A 14.7 kg battery slides into a die-cast housing from the front and rests on four cast rails. The rails rise toward the rear by 0.5°, the casting's draft, but the battery must sit level, because its end plates are bolted to upright seats at the rear. Design the bearer that goes between the battery and one rail.

Take the battery's flat underside as the height datum and its rear face as zero for length. The rail's top lies 1.03 mm below the underside at the rear face and 2.34 mm below it at the front, 150 mm further forward. The top's flat crown is 3.2 mm wide, with rounded shoulders. The rails run at 50 and 150 mm either side of the centre line; at the outer ones the underside ends 8.5 mm further out.

One bearer carries about 36 N. It lies beneath lithium cells, so it must not feed a fire. Temperatures run from −15 to about 65 °C. 200,000 a year.

A flat strip would touch the sloping rail at one end only, so the bearer is a long wedge. Its top is flat for the battery, and its underside leans by the rail's own 0.5°. It is 2.3 mm thick at the front and 1.05 mm at the rear, and it touches the rail along its whole length.

The wedge is 146 mm long, 2 mm short of the battery at each end. A width of 8 mm covers the 3.2 mm crown with more than 2 mm to spare on each side, so it can be placed by hand. A 0.05 mm film of adhesive bonds it to the battery's underside, thick end to the front, before the battery slides in; left loose, it would be dragged forward by the rail. The pressure is low: 36 N / (3.2 × 146 mm²) = 0.08 MPa.

At 200,000 a year I mould it, which gives the taper without machining. The mould parts at the flat top, and the sides have 2° of draft. The gate is at the thick end, so the melt reaches the thin end last. PC-ABS of class V0 puts itself out and stands the 65 °C. The grade must hold that class at 1 mm, because the thin end is only 1.05 mm; many hold it only from 1.5 mm.

The model, in build123d:

```python
"""Skid. A wedge under the battery, which takes up the draft of a rail; its flat top is z = 0.
y = 0 is the middle of its length, 75 mm in front of the battery's rear face; y points to the rear."""

import math
from build123d import *

BOTTOM = 3  # the feet lift the body
LID_Y = 22
CORE_DRAFT = 0.5
SCREW_IN = 6.5
LOBE = 5.6
HEATER_T = 1.5
FLOOR_SHEET = 1.5
PACK_Y, CELL_Z, SKID = 104, 20.5, (8, 146)
PACK_Z = CELL_Z - HEATER_T - FLOOR_SHEET


def tan(degrees):
    return math.tan(math.radians(degrees))


def level(z):
    """Sketch in x and y."""
    return Plane.XY.offset(z)


def rect(w, h, r=0, u=0, v=0):
    return span(u - w / 2, u + w / 2, v - h / 2, v + h / 2, r)


def span(u0, u1, v0, v1, r=0):
    return [(u0, v0, r), (u1, v0, r), (u1, v1, r), (u0, v1, r)]


def outline(plane, corners, inset=0.0):
    """The face within corners (u, v, radius), moved inward by inset."""
    if sum(a[0] * b[1] - a[1] * b[0] for a, b in zip(corners, corners[1:] + corners[:1])) < 0:
        corners = corners[::-1]
    points, turns, edges = [Vector(c[0], c[1]) for c in corners], [], []
    for k, corner in enumerate(corners):
        a, b = (points[k] - points[k - 1]).normalized(), (points[(k + 1) % len(points)] - points[k]).normalized()
        half = math.atan2(a.cross(b).Z, a.dot(b)) / 2
        way, inward = math.copysign(1, half), Vector(-(a + b).Y, (a + b).X).normalized()
        tip = points[k] + inward * (inset / math.cos(half))
        r = max(corner[2] - way * inset, 0.3) if any(corner[2:]) else 0
        reach = r * abs(math.tan(half))
        turns.append((tip - a * reach, tip + inward * (way * r * (1 / math.cos(half) - 1)), tip + b * reach, r))
    for k, (start, middle, end, r) in enumerate(turns):
        if (start - turns[k - 1][2]).length > 1e-6:
            edges.append(Edge.make_line(turns[k - 1][2], start))
        if r:
            edges.append(Edge.make_three_point_arc(start, middle, end))
    return plane * Face(Wire(edges))


def flank(a, b):
    """The face between two like edges."""
    if a.geom_type == GeomType.LINE:
        return Face(Wire.make_polygon([a @ 0, a @ 1, b @ 1, b @ 0]))
    if (b.arc_center - a.arc_center).cross(a.normal()).length > 1e-6:
        return Face.make_surface_from_curves(a, b)
    return Face.revolve(Edge.make_line(a @ 0, b @ 0), math.degrees(a.length / a.radius), Axis(a.arc_center, (a @ 0 - a.arc_center).cross(a % 0)))


def tapered(wide, narrow, mode=Mode.ADD):
    """The solid between two like outlines, with flat and conical sides."""
    add(Solid(Shell([wide, narrow, *map(flank, wide.edges(), narrow.edges())])), mode=mode)


def prism(corners, plane, start, end, draft=0, inset=0.0, mode=Mode.ADD):
    """Extrudes an outline from start to end; a positive draft narrows it on the way."""
    face, way = outline(plane(start), corners, inset), plane(end).origin - plane(start).origin
    if draft:
        tapered(face, outline(plane(end), corners, inset + way.length * tan(draft)), mode)
    else:
        extrude(face, way.length, dir=way.normalized(), mode=mode)


thick = PACK_Z - (BOTTOM + SCREW_IN + LOBE) - (PACK_Y - LID_Y) * tan(CORE_DRAFT)
with BuildPart() as skid:
    prism(rect(*SKID, 2), level, 0, -2 * thick, 2)
    split(bisect_by=Plane((0, 0, -thick), z_dir=(0, -tan(CORE_DRAFT), 1)))

result = skid.part
```
